- This panel closes the right flank of a running robot's torso, between a front and a rear shell, each 2.4 mm thick.
- Datum: the waist axis, with heights from the hip axis.
- Opening: from 50 to 58 mm ahead of the axis to between 46 and 62 mm behind it; from height 89 up to 232 in front and 258 behind. The outside should run flush with the shells.
- Frame inside: two plates with outer faces 110 mm apart. Each has M4 screw places 78 mm out at height 150 and 115 mm out at height 245, on a line leaning outward by 21 degrees. The screws pass through the plates, each 3 mm thick, and thread into a web between them.
- The front shell is fixed to this panel by three 2.9 mm tapping screws, pointing inward, on a face 138 mm out, 20 to 38 mm ahead of the axis at heights 252 to 260.
- Loads: knocks, and running shocks of 3 g.
- Outdoors, with splashes. 50 a year.

A curved skin with brackets behind it, at 50 a year and without a mould, suits sintered PA12. Skin, ribs and ears come out as one piece.

The outer face continues the torso's surface, with a 0.3 mm seam round it. Most of its edges also lap behind the shells, so a splash finds no straight way in there. That sets the wall at 5.2 mm: 2.4 for the shell, a 1 mm gap and 1.8 for the lap.

Two 3 mm ribs cross the panel at the frame's screw places and follow its 21 degree lean. Each ends in a pair of 3 mm ears that straddle the two frame plates, so four M4 screws hold the panel from front and rear. Their holes have 0.4 mm of extra room for the spread of a large print. The ears have room too: their inner faces stand 110.6 mm apart, 0.3 mm clear of each plate. At 110 mm, the frame's own width, a sintered part could come out 0.3 mm narrower over that length and jam. The screws draw the ears in.

A thickened pad near the top gives the front shell's three tapping screws something to bite.

The model, in CadQuery:

```python
"""Right side panel."""

import math
import cadquery as cq

SEAM = 0.3
SKIN = 2.4


def outline(plane, corners):
    """A closed wire through corners (u, v) or (u, v, radius), from a sharp first corner."""
    points = [cq.Vector(c[0], c[1]) for c in corners]
    wire = plane.moveTo(*corners[0])
    for k in range(1, len(corners)):
        here, corner = points[k], corners[k]
        if len(corner) == 2:
            wire = wire.lineTo(*corner)
            continue
        back, on = (points[k - 1] - here).normalized(), (points[(k + 1) % len(points)] - here).normalized()
        radius, half = corner[2], back.getAngle(on) / 2
        reach = radius / math.tan(half)
        start = here + back * reach
        middle = here + (back + on).normalized() * (radius / math.sin(half) - radius)
        end = here + on * reach
        wire = wire.lineTo(start.x, start.y).threePointArc((middle.x, middle.y), (end.x, end.y))
    return wire.close()


def block(x0, x1, y0, y1, z0, z1):
    """A box between these limits."""
    return cq.Workplane("XY").box(x1 - x0, y1 - y0, z1 - z0, centered=False).translate((x0, y0, z0))


def section(z, x0, x1, y0, y1, n):
    """The closed outline at height z. n: 2 an ellipse, 3 full, 6 nearly square."""
    power = lambda v: math.copysign(abs(v) ** (2 / n), v)
    turns = [math.radians(37 + k / 2) for k in range(721)]
    fine = [cq.Vector((x0 + x1 + (x1 - x0) * power(math.cos(t))) / 2, (y0 + y1 + (y1 - y0) * power(math.sin(t))) / 2, z) for t in turns]
    run = [0]
    for a, b in zip(fine, fine[1:]):
        run.append(run[-1] + (b - a).Length)
    points, i = [], 0
    for k in range(24):
        s = run[-1] * k / 24
        while run[i + 1] <= s:
            i += 1
        points.append(fine[i] + (fine[i + 1] - fine[i]) * ((s - run[i]) / (run[i + 1] - run[i])))
    return cq.Wire.assembleEdges([cq.Edge.makeSpline(points, periodic=True, parameters=list(range(25)))])


def even(rows, count=18):
    """Rows at even steps, on curves that pass through the given ones and never overshoot them."""
    steps = [math.hypot(b[0] - a[0], max(abs(v - u) for u, v in zip(a[1:5], b[1:5]))) for a, b in zip(rows, rows[1:])]
    rates = [[(v - u) / h for u, v in zip(a, b)] for a, b, h in zip(rows, rows[1:], steps)]
    slopes = [rates[0], *([2 * p * q / (p + q) if p * q > 0 else 0 for p, q in zip(a, b)] for a, b in zip(rates, rates[1:])), rates[-1]]
    for i in range(count):
        s, k = i * sum(steps) / (count - 1), 0
        while k < len(steps) - 1 and s > steps[k]:
            s, k = s - steps[k], k + 1
        t, h = s / steps[k], steps[k]
        yield [(1 + 2 * t) * (1 - t) ** 2 * a + t * (1 - t) ** 2 * h * p + t * t * (3 - 2 * t) * b + t * t * (t - 1) * h * q
               for a, b, p, q in zip(rows[k], rows[k + 1], slopes[k], slopes[k + 1])]


def skin(rows, wall=0.0):
    """A smooth solid through rising rows (z, x0, x1, y0, y1, n); with wall, the room inside it, which runs past its open ends."""
    if wall:
        near = [(rows[max(k - 1, 0)], rows[min(k + 1, len(rows) - 1)]) for k in range(len(rows))]
        rows = [[r[0], *(r[i] + wall * math.hypot(1, (b[i] - a[i]) / (b[0] - a[0])) * (1 if i % 2 else -1) for i in range(1, 5)), r[5]] for r, (a, b) in zip(rows, near)]
        rows[0][0] -= 0.2
        rows[-1][0] += 0.2
    return cq.Workplane(obj=cq.Solid.makeLoft([section(*row) for row in even(rows)]))


FRAME_IN = 52
FRAME_SHEET = 3
FRAME_OUT = FRAME_IN + FRAME_SHEET
BASE_UNDER = 94 - 5
EAR, EAR_HEIGHTS = 3, (34, 136)  # the side panel's ears straddle the frame, at these heights along the web
EAR_IN = FRAME_OUT + 0.3  # their inner faces clear the plates, as a sintered part may come out narrow; the screws draw them in
EAR_HOLE = 4.5 + 0.4
TORSO_ROWS = ((BASE_UNDER + SEAM, -90, 90, -76, 70, 4), (112, -107, 107, -85, 77, 4), (170, -120, 120, -91, 82, 4), (235, -138, 138, -94, 87, 4),
              (290, -158, 158, -95, 92, 4), (350, -167, 167, -93, 94, 4), (395, -162, 162, -82, 87, 4), (420, -144, 144, -65, 73, 3.6),
              (436, -100, 100, -50, 59, 3), (449, -62, 62, -44, 50, 2.4))
SIDE_PANEL = ((-58, 80), (-58, 108, 6), (-50, 122, 10), (-56, 232, 14), (-2, 232, 4), (-2, 258, 3), (46, 258, 4), (46, 136, 2), (62, 136, 3), (62, 114, 3),
              (46, 114, 2), (46, 80))
FLANK_WALL, FLANK_GAP, FLANK_PAD_X = 5.2, 1, 138
FLANK_LAP = (-62, 60, 104, 263)  # the side panel laps behind both shells: y from, to, z from, to
FLANK_SCREWS = ((-38, 252), (-20, 252), (-30, 260))
FLANK_PILOT = 0.8 * 2.9


def make_left_side_panel():
    """The black flank. Two ribs cross it, and each ends in a pair of ears that are screwed to the frame"""
    lap, lining, reach = skin(TORSO_ROWS, SKIN + FLANK_GAP), skin(TORSO_ROWS, FLANK_WALL - 0.8), EAR_IN + EAR

    flank = outline(cq.Workplane("YZ", origin=(60 + SEAM, 0, 0)), SIDE_PANEL).offset2D(-SEAM, "intersection").extrude(120)
    panel = (
        skin(TORSO_ROWS)
        .intersect(flank)
        .union(lap.intersect(block(62, 182, *FLANK_LAP).edges("|X").fillet(4)))
        .cut(skin(TORSO_ROWS, FLANK_WALL))
    )

    for z in EAR_HEIGHTS:
        rib = (
            block(-7, 60, -reach, reach, z - 8, z + 8)
            .edges("|Y").fillet(5)
            .cut(block(-8, 61, -EAR_IN, EAR_IN, z - 9, z + 9))
            .cut(cq.Workplane("XZ", origin=(0, 0, z)).circle(EAR_HOLE / 2).extrude(reach + 1, both=True))
            .union(block(13, 60, -reach, reach, z - EAR / 2, z + EAR / 2))
            .rotate((0, 0, 0), (0, 1, 0), 21)
            .translate((66, 0, 118))
        )
        panel = panel.union(rib.intersect(lining))

    # takes the chest's three screws
    pad = block(FLANK_PAD_X - 9, FLANK_PAD_X + 21, -46, -8, 225, 266).edges("|X").fillet(2)
    pilots = cq.Workplane("YZ", origin=(FLANK_PAD_X - 7.5, 0, 0)).pushPoints(FLANK_SCREWS).circle(FLANK_PILOT / 2).extrude(8)
    return (
        panel.union(lining.intersect(pad))
        .cut(block(FLANK_PAD_X, FLANK_PAD_X + 20, -70, -13, 245, 270))
        .cut(block(FLANK_PAD_X - 12, FLANK_PAD_X + 18, -70, -45, 251, 270))
        .cut(pilots)
    )


result = make_left_side_panel().mirror("YZ")
```
